Inside a robot's arm, this part carries the gearhead and motor that turn the tool, shaft down, and lets them shift to tension their belt. From the gearhead's axis, the casting has M6 threads at x ±46, y ±24; the gearhead has a 52 mm spigot, 5 mm high, and four M5 threads on a 62 mm circle, at 45° to x and y; the belt pulls toward -y with up to 1700 N, 21 mm below the casting's seats, and a jack screw pushes back at the middle of the front edge, 5 mm above the seats. The belt's pulley on the gearhead's shaft is 60 mm across and begins 4 mm below the seats. The recess is 116 mm wide, with a fixed bar from y -39 and another motor from y 46; 400 a year.

The belt pulls 26 mm below the jack screw, so it tilts the drive as well: 1700 N × 26 mm = 44 N m, which over the 48 mm between the screw rows is about 460 N on each front screw. That is little for M6; what counts is that the plate stays flat and the pinion upright. I use 8 mm S235, which is also thick enough to take the whole 5 mm spigot.

The plate is 112 × 72 mm, to slide in the recess. Four slots along y give 6 mm of travel in all, and the plain front edge is the face for the jack screw. Outline and slots are laser cut; the 52 mm seat is bored, because it sets the pinion's position, and has a lead-in on the gearhead's side. Four 5.5 mm holes take M5 button head screws from below: their heads are 2.75 mm high and clear the pulley by 1.25 mm, where a cap screw's 5 mm head would hit it. Zinc keeps off rust.

The model, in CadQuery:

```python
"""Roll plate."""

import math
import cadquery as cq


def circle_of(count, radius, start=0):
    return [(radius * math.cos(a), radius * math.sin(a)) for a in (math.radians(start + 360 * k / count) for k in range(count))]


def both_sides(*points):
    return [(side * x, y) for x, y in points for side in (1, -1)]


CLEARANCE = {3: 3.4, 4: 4.5, 5: 5.5, 6: 6.6, 8: 9}
LEAD_IN = 0.5
PLATE_W, PLATE_L, PLATE_T, PLATE_SLOTS, SLOT_TRAVEL = 112, 72, 8, both_sides((46, 24), (46, -24)), 6
GEARHEAD_SPIGOT = 52
GEARHEAD_SCREWS = circle_of(4, 31, 45)


def motor_plate(spigot):
    return (
        cq.Workplane("XY")
        .box(PLATE_W, PLATE_L, PLATE_T, centered=(True, True, False))
        .edges("|Z")
        .fillet(5)
        .faces(">Z")
        .workplane(origin=(0, 0, PLATE_T))
        .cskHole(spigot, spigot + 2 * LEAD_IN, 90)
        .pushPoints(PLATE_SLOTS)
        .slot2D(SLOT_TRAVEL + CLEARANCE[6], CLEARANCE[6], 90)
        .cutThruAll()
    )


result = (
    motor_plate(GEARHEAD_SPIGOT)
    .faces(">Z")
    .workplane(origin=(0, 0, PLATE_T))
    .pushPoints(GEARHEAD_SCREWS)
    .hole(CLEARANCE[5])
)
```
